An air cylinder of 63 mm bore needs its right end closed against 8 bar, and kept tight when it is hosed down. Take the cylinder's axis at the joint as datum. The aluminium body's end face reaches 36 mm to the plain side, 47 mm to the control-valve side, 43 mm down and 46 mm up. It has four M6 threads, 18 mm deep, at 26.5 mm to each side and 32 mm up and down. A 4 mm air gallery opens 29 mm towards the control valve and 21 mm down; its air must reach the cylinder through this part. The piston comes within 0.6 mm of the joint. The yearly need is 6,000.

The cap must seal two openings at once and join them. One teardrop groove, 2 mm wide and 1.15 mm deep, runs round both; a 1.5 mm cord in it is squeezed 0.35 mm. Inside the groove a 4 mm channel leads from the gallery into the cap's hollow, so no cross-drilling is needed.

Die-cast A380 gives this shape with little machining, and paint protects the outside. The round crown stands 22 mm high and is hollowed to a 3.5 mm end wall, with 5 degrees of draft inside and out. As a clamped plate of 26.9 mm radius, that wall sees 0.75 × 0.8 × 26.9² / 3.5² = 35 MPa at 8 bar.

The four screws pass a 9 mm thick flange through 6.6 mm holes. Air on the area within the main seal circle, 67 mm across, pulls each with about 700 N.

The model, in CadQuery:

```python
"""Right cap."""

from math import acos, atan2, cos, degrees, hypot, radians, sin, tan
import cadquery as cq


def corners(a, b):
    return [(a, b), (-a, b), (-a, -b), (a, -b)]


CYLINDER_D = 63
HALF_W = 36
BOTTOM = -43
SHOULDER = 39
TOP = 46
TOP_W = 24
PAD_Y = -47
PAD_TOP = 7
PAD_BOTTOM = -38.5
SECTION = [(HALF_W, BOTTOM, 3), (HALF_W, SHOULDER, 3), (TOP_W + 1, SHOULDER, 2.5), (TOP_W, TOP, 3), (-TOP_W, TOP, 3), (-TOP_W - 1, SHOULDER, 2.5),
           (-HALF_W, SHOULDER, 3), (-HALF_W, PAD_TOP + 1, 4), (PAD_Y, PAD_TOP, 2), (PAD_Y, PAD_BOTTOM, 2), (-HALF_W, PAD_BOTTOM, 1.5), (-HALF_W, BOTTOM, 2.5)]
GALLERY, AIR_D = (-29, -21), 4  # feeds both end chambers
CAP_SCREWS = corners(26.5, 32)
CAP_T, CAP_PLATE, CAP_PLATE_T, CAP_BOSS_D, CAP_H, CAP_WALL = 7, (67, 76), 9, 63, 22, 3.5
CAP_SEAL_R = 33.5
CAP_SEAL_EYE = 4.5
CAP_GROOVE_W = 2
CAP_GROOVE_DEPTH = 1.15
CAP_HOLE_D = 6.6


def turned(profile):
    """Revolves a (radius, x) profile about the X axis."""
    points = [(0, profile[0][1]), *profile, (0, profile[-1][1])]
    return cq.Workplane("XY").polyline([(x, r) for r, x in points]).close().revolve(360, (0, 0, 0), (1, 0, 0))


def boss(x, d, height, draft=0):
    """A round boss or pocket that narrows away from its plane."""
    return turned([(d / 2, x), (d / 2 - height * tan(radians(draft)), x + height)])


def rounded(points):
    """A polygon of (x, y, corner radius)."""
    outline = [p[:2] for p in points]
    shape = cq.Sketch().polygon(outline + outline[:1])
    for x, y, r in points:
        shape = shape.vertices(cq.selectors.NearestToPointSelector((x, y, 0))).fillet(r).reset()
    return shape


def cap_seal_line(grow=0):
    """A teardrop round the cylinder and the gallery."""
    reach, way = hypot(*GALLERY), atan2(GALLERY[1], GALLERY[0])
    spread = acos((CAP_SEAL_R - CAP_SEAL_EYE) / reach)

    def large(angle):
        r = CAP_SEAL_R + grow
        return r * cos(angle), r * sin(angle)

    def small(angle):
        r = CAP_SEAL_EYE + grow
        return GALLERY[0] + r * cos(angle), GALLERY[1] + r * sin(angle)

    return (
        cq.Workplane("YZ")
        .moveTo(*large(way + spread))
        .threePointArc(large(way + radians(180)), large(way - spread))
        .lineTo(*small(way - spread))
        .threePointArc(small(way), small(way + spread))
        .close()
    )


def cap_casting():
    body = cq.Workplane("YZ").placeSketch(rounded(SECTION)).extrude(CAP_T, taper=2)
    body = body.faces(">X").edges().fillet(0.6)
    plate = (
        cq.Workplane("YZ", origin=(CAP_T, 0, 0))
        .placeSketch(cq.Sketch().rect(*CAP_PLATE).vertices().fillet(4).reset())
        .extrude(CAP_PLATE_T - CAP_T, taper=3)
    )
    body = body.union(plate).faces(">X").edges().fillet(0.7)
    body = body.union(boss(CAP_PLATE_T, CAP_BOSS_D, CAP_H - CAP_PLATE_T, 5))
    body = body.edges(cq.selectors.NearestToPointSelector((CAP_PLATE_T, 0, 0))).fillet(1)
    body = body.faces(">X").edges().fillet(2)
    pocket = boss(0, CAP_BOSS_D - 2 * CAP_WALL + 1, CAP_H - CAP_WALL, 5).faces(">X").edges().fillet(1.5)
    body = body.cut(pocket)
    body = body.cut(turned([(CYLINDER_D / 2 - 0.3, 0), (CYLINDER_D / 2 - 0.8, CAP_T - 2), (CAP_BOSS_D / 2 - 2 * CAP_WALL, CAP_PLATE_T + 2)]))
    # channel from the gallery
    channel = (
        cq.Workplane("YZ")
        .pushPoints([(GALLERY[0] * 0.8, GALLERY[1] * 0.8)])
        .slot2D(0.4 * hypot(*GALLERY) + AIR_D, AIR_D, degrees(atan2(GALLERY[1], GALLERY[0])))
        .extrude(AIR_D, taper=5)
    )
    return body.cut(channel)


groove = (
    cap_seal_line(CAP_GROOVE_W / 2)
    .extrude(CAP_GROOVE_DEPTH)
    .cut(cap_seal_line(-CAP_GROOVE_W / 2).extrude(CAP_GROOVE_DEPTH))
)
screw_holes = cq.Workplane("YZ").pushPoints(CAP_SCREWS).circle(CAP_HOLE_D / 2).extrude(CAP_PLATE_T)

result = cap_casting().cut(groove).cut(screw_holes)
```
